- The thumb turns this part to open and close a pocket wrench; the hand that holds the tool does it.
- Datum: the axis of the rod, a plated steel M4 x 0.7 thread of class 6e that slides but cannot turn.
- It sits in a window through a 6 mm thick zinc frame, centred on the axis. The window is 4 mm along the axis and 9.6 mm across.
- Both end walls have a 4.1 mm bore for the rod. The part must turn freely between them without travelling.
- The tool may be 9 mm thick at most over this part, and the thumb must reach it from either face.
- Under load the rod pulls it against one end wall with 260 N.
- 50,000 a year, used with wet or sweaty fingers.

A wheel 8 mm in diameter stands 1 mm proud of each face, stays within the 9 mm limit and clears the window's sides by 0.8 mm. More height would turn more easily but catch in a pocket.

It is 3.7 mm long, which leaves 0.3 mm of end play and gives about four full turns of thread. The ends are flat thrust faces. Between the 4.3 mm countersink and the 0.4 mm rim chamfer, about 21 mm² lies against the 6 mm thick frame, so 260 N presses with an average of only 12 MPa on the zinc, though the window's draft makes the middle bear first.

Brass C360 runs well on a steel thread and cuts cleanly. The bar comes with 24 straight flutes 0.2 mm deep for wet fingers, so the lathe faces, chamfers, drills 3.3 mm, taps and parts off. The second face is turned afterwards. Nickel keeps it bright, in a thin coat because the thread must still run.

CAD program (FreeCAD, mm):

```python
"""Thumb nut."""

import FreeCAD as App
import Part
from FreeCAD import Vector

THREAD = 4
WINDOW_L = 4
NUT_D, NUT_L, NUT_CHAMFER = 8, WINDOW_L - 0.3, 0.4
RIBS, FLUTE_DEPTH = 24, 0.2
MOUTH = 4.3  # countersink

ORIGIN, Z = Vector(0, 0, 0), Vector(0, 0, 1)
BOTTOM = Vector(0, 0, -NUT_L / 2)


def rims(shape, radius):
    """Circular edges of the given radius."""
    return [
        e
        for e in shape.Edges
        if isinstance(e.Curve, Part.Circle) and abs(e.Curve.Radius - radius) < 1e-6
    ]


r = NUT_D / 2
flute = Part.Face(
    Part.makePolygon(
        [
            Vector(r + FLUTE_DEPTH, 0, -NUT_L / 2),
            Vector(r, FLUTE_DEPTH, -NUT_L / 2),
            Vector(r - FLUTE_DEPTH, 0, -NUT_L / 2),
            Vector(r, -FLUTE_DEPTH, -NUT_L / 2),
            Vector(r + FLUTE_DEPTH, 0, -NUT_L / 2),
        ]
    )
).extrude(Vector(0, 0, NUT_L))
flutes = [flute.rotated(ORIGIN, Z, i * 360 / RIBS) for i in range(RIBS)]

nut = Part.makeCylinder(r, NUT_L, BOTTOM)
nut = nut.cut(Part.makeCylinder(THREAD / 2, NUT_L, BOTTOM))
nut = nut.makeChamfer(NUT_CHAMFER, rims(nut, r))
nut = nut.makeChamfer((MOUTH - THREAD) / 2, rims(nut, THREAD / 2))

# half a pitch round, so that a rib sits on the X axis
nut = nut.cut(flutes).rotated(ORIGIN, Z, 180 / RIBS)

result = nut
Part.show(result)
```
